A quick-disconnect socket ends in this part, which closes the rear of its body and carries the hose. Distances are from the body's end face, where the part must seat.

- Body: M13 × 0.75 thread from 1.5 to 5.9 mm deep, behind a 13.6 mm counterbore that holds a 12 × 1 mm O-ring.
- Inside, a valve nose with a 6.8 mm rim carries an O-ring of 2.62 mm cord, about 9 mm across. Open, the ring is centred 4.5 mm deep and the nose ends 1.1 mm deep. Water must pass round it, and the ring must not be able to slip off.
- A panel nut with a 16.3 mm bore has to pass over the part.
- Hose: flexible, 6.4 mm bore, pushed on and pulled with 150 N.
- 17.3 bar inside; 100 N sideways at the free end.
- No more than 27 mm may stand behind the body. Passage at least 16 mm². 30,000 a year.

Turned from C360 brass bar and nickel-chrome plated, the part is a threaded spigot, a collar and a barb in one. The brass is leaded, so the part is not for drinking water. The collar seats on the body's end and is 15.7 mm across, so the nut clears it. A relief 12 mm across beside it holds the O-ring.

The spigot is bored to a 10.4 mm cup. That leaves about 21 mm² round the 9 mm valve ring, yet only 1.8 mm beside the nose's rim, too little for a 2.62 mm cord to escape.

The barb is 6.4 mm across with a 4.8 mm bore, 18 mm². Its modulus is 17.6 mm³, so the side load gives 100 × 16.2 / 17.6 = 92 MPa at the root. Three ridges of 7.6 mm stretch the hose by 19 %. Their steep sides face the collar and bite when the hose is pulled. The whole part stands 20.6 mm behind the body.

CAD program (CadQuery, mm):

```python
"""Tailpiece."""

from math import radians, tan
import cadquery as cq

TAIL_THREAD_D = 13
TAIL_RING_ID = 12
GLAND_L = 1.5
SPIGOT_L, SPIGOT_CHAMFER = 5.4, 0.5
COLLAR_D, COLLAR_L, COLLAR_R = 15.7, 4.4, 0.5
TAIL_L = 20.6
BARB_D, CREST_D = 6.4, 7.6  # for hose of 1/4 inch bore
RIDGES, RIDGE_X, RIDGE_PITCH = 3, 9, 3.8
CREST_L, ROOT_L, CREST_R, RIDGE_ROOT_R = 0.5, 1.1, 0.25, 0.3
RIDGE_XS = [RIDGE_X + i * RIDGE_PITCH for i in range(RIDGES)]
BARB_ROOT_R = 0.5
BORE_D = 4.8
CUP_D, CUP_X, DRILL_POINT = 10.4, 1, 140  # room for the open poppet


def half_section(*points):
    """Half of a turned section, from (x, diameter) points."""
    outline = [(x, d / 2) for x, d in points]
    return cq.Sketch().polygon(outline + outline[:1])


def corner(section, x, d):
    return section.reset().vertices(cq.selectors.NearestToPointSelector((x, d / 2, 0)))


barb = [(COLLAR_L, BARB_D)]
for x, end in zip(RIDGE_XS, [x - ROOT_L for x in RIDGE_XS[1:]] + [TAIL_L]):
    barb += [(x, BARB_D), (x, CREST_D), (x + CREST_L, CREST_D), (end, BARB_D)]
cone = (CUP_D - BORE_D) / 2 / tan(radians(DRILL_POINT / 2))

section = half_section(
    (-SPIGOT_L, CUP_D), (-SPIGOT_L, TAIL_THREAD_D - 2 * SPIGOT_CHAMFER), (SPIGOT_CHAMFER - SPIGOT_L, TAIL_THREAD_D),
    (-GLAND_L, TAIL_THREAD_D), (-GLAND_L, TAIL_RING_ID), (0, TAIL_RING_ID), (0, COLLAR_D), (COLLAR_L, COLLAR_D),
    *barb, (TAIL_L, BORE_D), (CUP_X + cone, BORE_D), (CUP_X, CUP_D))
for x, d, r in (COLLAR_L, COLLAR_D, COLLAR_R), (COLLAR_L, BARB_D, BARB_ROOT_R), (TAIL_L, BARB_D, CREST_R):
    section = corner(section, x, d).fillet(r)
for x in RIDGE_XS:
    section = corner(section, x, CREST_D).fillet(CREST_R)
    section = corner(section, x, BARB_D).fillet(RIDGE_ROOT_R)

result = cq.Workplane("XY").placeSketch(section.reset()).revolve(360, (0, 0, 0), (1, 0, 0))
```
